- Covers the resolver and leads at the back of a servo motor, and slides off rearwards for service.
- Datum: the shoulder in front, z = 0. The end cap's shoulder lies at z = 78.5.
- Both neighbours enter it with spigots 72.96 mm across, the front one 29.5 long and the rear one 15 long. Each carries an O-ring between 3 and 4.5 mm from its shoulder, standing about 0.3 mm proud.
- Both shoulders are 76.2 mm across.
- Three M3 screws in the cap clamp it endwise, with about 1 kN each. It carries no torque.
- Leads lie close to its inside wall, so it must be smooth there.
- Oil mist and splashes outside; about 105 °C.
- 1,000 a year, from a shop whose lathes take stock up to 80 mm.

This is a cover with two sealing ends, so a plain tube does the job. I turn it from 80 × 5 tube in 6061-T6, inside and out in one chucking, then part it off and face it.

The bore is 73 right through. It fits both spigots with 0.04 mm of play, and without steps the barrel slides over the leads and off again. The outside is 76.2, flush with both shoulders. That leaves a 1.6 mm wall with end faces of 235 mm², so 3 kN of clamping gives only 13 MPa.

Each end opens in a cone 0.4 deep and 1.2 long, which presses the O-ring into its groove instead of shearing it. The outer edges have 0.2 mm chamfers. Paint goes on the outside only, since the bore is a sealing face.

The part in FreeCAD (millimetres):

```python
"""Rear barrel."""

import FreeCAD as App
import Part
from FreeCAD import Vector

BODY_D = 76.2
COVER_L = 78.5
SEAM = 0.2
REGISTER_D = 73  # bore, right through
O_RING_RAMP_L, O_RING_RAMP_H = 1.2, 0.4


def o_ring_ramp(z, way):
    """The cone that leads an O-ring into a barrel's end."""
    r = REGISTER_D / 2
    return [Vector(r + O_RING_RAMP_H, 0, z), Vector(r, 0, z + way * O_RING_RAMP_L)]


body_r = BODY_D / 2
bottom_ramp = o_ring_ramp(0, 1)
top_ramp = o_ring_ramp(COVER_L, -1)

section = Part.makePolygon([
    bottom_ramp[0],
    Vector(body_r - SEAM, 0, 0),
    Vector(body_r, 0, SEAM),
    Vector(body_r, 0, COVER_L - SEAM),
    Vector(body_r - SEAM, 0, COVER_L),
    top_ramp[0],
    top_ramp[1],
    bottom_ramp[1],
    bottom_ramp[0],
])
barrel = Part.Face(section).revolve(Vector(0, 0, 0), Vector(0, 0, 1), 360)

result = barrel
Part.show(result)
```
